A slewing robot arm for sacks stands on a round wall between its floor plate and a 720 mm flange, whose underside is 459 mm above that plate. Measured from the plate and from one zero angle, the wall must let in a gearbox unit 216 mm wide and 244 mm high, and a motor 130 mm square and 271 mm long, at 180° and 215 mm up; cables at 25° and 190 mm, inside a welded-on box 170 mm wide and 230 mm high; and a fitter's hand at −60° and 208 mm, with screwed sheet covers over the first and last openings. It carries about 900 kg, 4 kN m of tilting and, after a runaway, 12.4 kN m of torque, indoors in fine dust; 150 are needed a year.

The wall has to be stiff, tight and open in three places. I roll it from laser-cut S235 plate, 4.76 mm thick, and weld the seam, with the flange's 720 mm as its outside diameter. As a full ring it sees 4 × 10⁶ / 1.9 × 10⁶ = 2 MPa from tilting and about 3 MPa of shear from the runaway. That leaves ample room for the openings, which take a quarter of the circumference.

The doorway spans 40° and is 350 mm high. Its inner chord is 243 mm, so the 216 mm gearbox unit passes upright. The other two windows span 25°, or 156 mm, and are 160 mm high; the cable window thus lies wholly inside its box.

The covers' M4 threads, four round the hatch and six round the door, are tapped straight into the wall. At 0.7 mm pitch it gives them more than six turns, so no nuts are needed inside.

The model, in OpenSCAD:

```openscad
/* Drum. */

$fn = 96;

ARM_T = 4.76;
DRUM_D = 720;
DRUM_H = 459;
HATCH_ANGLE = -60;
HATCH_Z = 208;
HATCH_SCREW_ARC = 30;
HATCH_SCREW_H = 190;
WINDOW_ARC = 25;  // behind the hatch, and inside the cables' box
WINDOW_H = 160;
DOOR_ANGLE = 180;
DOOR_Z = 215;
DOORWAY_ARC = 40;
DOORWAY_H = 350;
DOOR_SCREW_ARC = 45;
DOOR_SCREW_Z = [-175, 0, 175];
INLET_ANGLE = 25;
INLET_Z = 190;
SCREW_D = 4;
eps = 0.1;

// A radial screw hole through the drum's wall.
module drill(angle, z, d = SCREW_D, depth = 10)
    rotate([0, 0, angle])
        translate([DRUM_D / 2 + 1, 0, z])
            rotate([0, -90, 0])
                cylinder(d = d, h = depth);

module arc_panel(r0, r1, angle, z, arc, height)
    rotate([0, 0, angle - arc / 2])
        rotate_extrude(angle = arc)
            translate([r0, z - height / 2])
                square([r1 - r0, height]);

DRUM_WINDOWS = [
    [HATCH_ANGLE, HATCH_Z, WINDOW_ARC, WINDOW_H],
    [INLET_ANGLE, INLET_Z, WINDOW_ARC, WINDOW_H],
    [DOOR_ANGLE, DOOR_Z, DOORWAY_ARC, DOORWAY_H]
];

module drum()
    difference() {
        cylinder(d = DRUM_D, h = DRUM_H, $fn = 360);
        translate([0, 0, -eps])
            cylinder(d = DRUM_D - 2 * ARM_T, h = DRUM_H + 2 * eps, $fn = 360);

        for (w = DRUM_WINDOWS)
            arc_panel(DRUM_D / 2 - 10, DRUM_D / 2 + 10, w[0], w[1], w[2], w[3]);

        for (way = [-1, 1]) {
            for (z = [-HATCH_SCREW_H / 2, HATCH_SCREW_H / 2])
                drill(HATCH_ANGLE + way * HATCH_SCREW_ARC / 2, HATCH_Z + z);
            for (z = DOOR_SCREW_Z)
                drill(DOOR_ANGLE + way * DOOR_SCREW_ARC / 2, DOOR_Z + z);
        }
    }

drum();
```
